- Rain-shedding top of a robot's lower body, welded round its edge to upright sheet walls. Two a year.
- Datum: above the drive axle, y to the tail. Walls, outside: nose radius 335 about the datum, sides x = ±250, front corners radius 85, tail y = 210 with radius 35.
- It rests on frame rails; a flat mast plate is bolted down over it, into rivet nuts whose heads stand 0.5 mm above the rails and are 10.5 mm across, by M6 screws at (±105, −160 and −75). Screw heads 10.5 mm across hang under that plate at (±150, −186.5 and −146).
- Camera housing: 171 mm wide, reaching back to y = −304.5, with cable room to x = ±66 behind. Its M4 screws: (±76, −294).
- Cable way: 156 × 56 mm at y = −138. Grommet holes: 16 mm at (±198, −85), 14 mm at (215, −140).
- Two 12 mm buttons: (−128 and −100, 190).
- A battery door below the tail edge has its face at y = 215.
- A separate tail plate, 386 mm wide and 1.5 mm thick, stands against the outside of the tail wall and ends 0.5 mm below this sheet. It stays on the frame when the body is lifted off.

A flat sheet with the walls' own outline lies on their top edges, so one seam can be welded along them and, except at the tail, ground flush. I take 1.5 mm stainless 304, which needs no paint, and laser-cut outline and openings together.

At the tail the sheet runs on to y = 218 over a width of 386 mm. This drip lip passes the door's face by 3 mm and keeps rain off its upper edge. Under the lip the seam is welded from inside, because a bead outside would foul the tail plate.

Eight 14 mm holes clear the mast's screws with their rivet nuts' heads, and the hanging heads. The mast plate then lies flat and clamps the deck to the rails.

The nose notch is 172 mm wide, half a millimetre clear at each side of the camera housing, with a narrower bay behind it for the cable. Beside that bay, 5.4 mm holes take clinch nuts for M4. The cable way is cut 1 mm larger all round. The cut edges on top and the lip's lower edge are broken by 0.3 mm, but the weld edges and round holes stay square.

CAD program (build123d, mm):

```python
"""Deck."""

from math import cos, radians, sin
from build123d import *

SIDES = (1, -1)  # left, right
BREAK = 0.3  # chamfer on the cut edges on top and under the drip lip, dressed after cutting
CLINCH_HOLE = {4: 5.4, 5: 6.4}  # self-clinching nuts
SKIN = 1.5
HALF_WIDTH = 250
NOSE_R = 335  # about the middle of the drive axle
NOSE_ANGLE = 40  # each way, up to the corners
CORNER_R = 85
TAIL_Y = 210
TAIL_R = 35
BUTTON_D, BUTTON_Y, BUTTON_X = 12, 190, (-128, -100)
TAIL_PLATE_HALF = 193
DRIP = 8  # the deck stands out over the tail plate and the door
TRUNK_Y, TRUNK_SIZE = -138, (156, 56)  # cable way between the tiers
LOOM_X = 198
LOOM_UP_Y = -85
LOOM_HOLE = 16
HOSE_AT = (215, -140)
GROMMET_D = 14
MOUNT_W = 171
MOUNT_BACK = 30.5
USB_ROOM = 66
MOUNT_SCREWS = [(s * 76, -294) for s in SIDES]
RAIL_X = 105
TIER_SCREWS = [(s * RAIL_X, y) for s in SIDES for y in (-160, -75)]
POST_X = 150
POST_Y = (-186.5, -146)


def sind(angle):
    return sin(radians(angle))


def cosd(angle):
    return cos(radians(angle))


CORNER_X = HALF_WIDTH - CORNER_R
NOSE_FLAT = (CORNER_X - (NOSE_R - CORNER_R) * sind(NOSE_ANGLE)) / cosd(NOSE_ANGLE)  # straight between two rolled bends
CORNER_Y = NOSE_FLAT * sind(NOSE_ANGLE) - (NOSE_R - CORNER_R) * cosd(NOSE_ANGLE)
CUT = Mode.SUBTRACT


def cut_edges(sheet, t):
    """The edges along both faces of a sheet where it was cut. Round holes are left out: clinch nuts need them square."""
    cuts = sheet.faces().filter_by(lambda f: 2 * f.area < t * sum(e.length for e in f.edges()) and not any(e.is_closed for e in f.edges()))
    return cuts.edges().filter_by(lambda e: sum(e in f.edges() for f in cuts) == 1)


def plan(inset):
    """The body from above, this far inside the lower skin."""
    nose, corner, half = NOSE_R - inset, CORNER_R - inset, HALF_WIDTH - inset
    with BuildSketch() as shape:
        with BuildLine():
            ThreePointArc(*[(nose * sind(a), -nose * cosd(a)) for a in (-NOSE_ANGLE, 0, NOSE_ANGLE)])
            for s in SIDES:
                arc = [(s * (CORNER_X + corner * sind(a)), CORNER_Y - corner * cosd(a)) for a in (NOSE_ANGLE, 60, 90)]
                Line((s * nose * sind(NOSE_ANGLE), -nose * cosd(NOSE_ANGLE)), arc[0])
                ThreePointArc(*arc)
                Line(arc[-1], (s * half, TAIL_Y - inset))
            Line((-half, TAIL_Y - inset), (half, TAIL_Y - inset))
        make_face()
        fillet(shape.vertices().group_by(Axis.Y)[-1], TAIL_R - inset)
    return shape.sketch


def round_trunk(by):
    """The trunk's outline, this much larger all round."""
    with BuildSketch() as shape:
        RectangleRounded(*[size + 2 * by for size in TRUNK_SIZE], 10 + by)
    return shape.sketch


dressed = True

with BuildPart() as deck:
    with BuildSketch():
        add(plan(0))
        with Locations((0, TAIL_Y)):
            RectangleRounded(2 * TAIL_PLATE_HALF, 2 * DRIP, 6)
        with Locations((0, -NOSE_R)):
            Rectangle(MOUNT_W + 1, 2 * MOUNT_BACK + 1, mode=CUT)
            RectangleRounded(2 * USB_ROOM, 2 * MOUNT_BACK + 50, 5, mode=CUT)  # for the camera's screws and cable
        with Locations((0, TRUNK_Y)):
            add(round_trunk(1), mode=CUT)
        with Locations(*TIER_SCREWS, *[(s * POST_X, y) for s in SIDES for y in POST_Y]):
            Circle(7, mode=CUT)
        with Locations(HOSE_AT):
            Circle(GROMMET_D / 2, mode=CUT)
        with Locations(*[(s * LOOM_X, LOOM_UP_Y) for s in SIDES]):
            Circle(LOOM_HOLE / 2, mode=CUT)
        with Locations(*MOUNT_SCREWS):
            Circle(CLINCH_HOLE[4] / 2, mode=CUT)
        with Locations(*[(x, BUTTON_Y) for x in BUTTON_X]):
            Circle(BUTTON_D / 2 + 0.15, mode=CUT)
    extrude(amount=SKIN)
    if dressed:
        chamfer(cut_edges(deck, SKIN).filter_by(lambda e: e.center().Z > BREAK or e.center().Y > TAIL_Y), BREAK)  # on top, and under the drip lip

result = deck.part
```
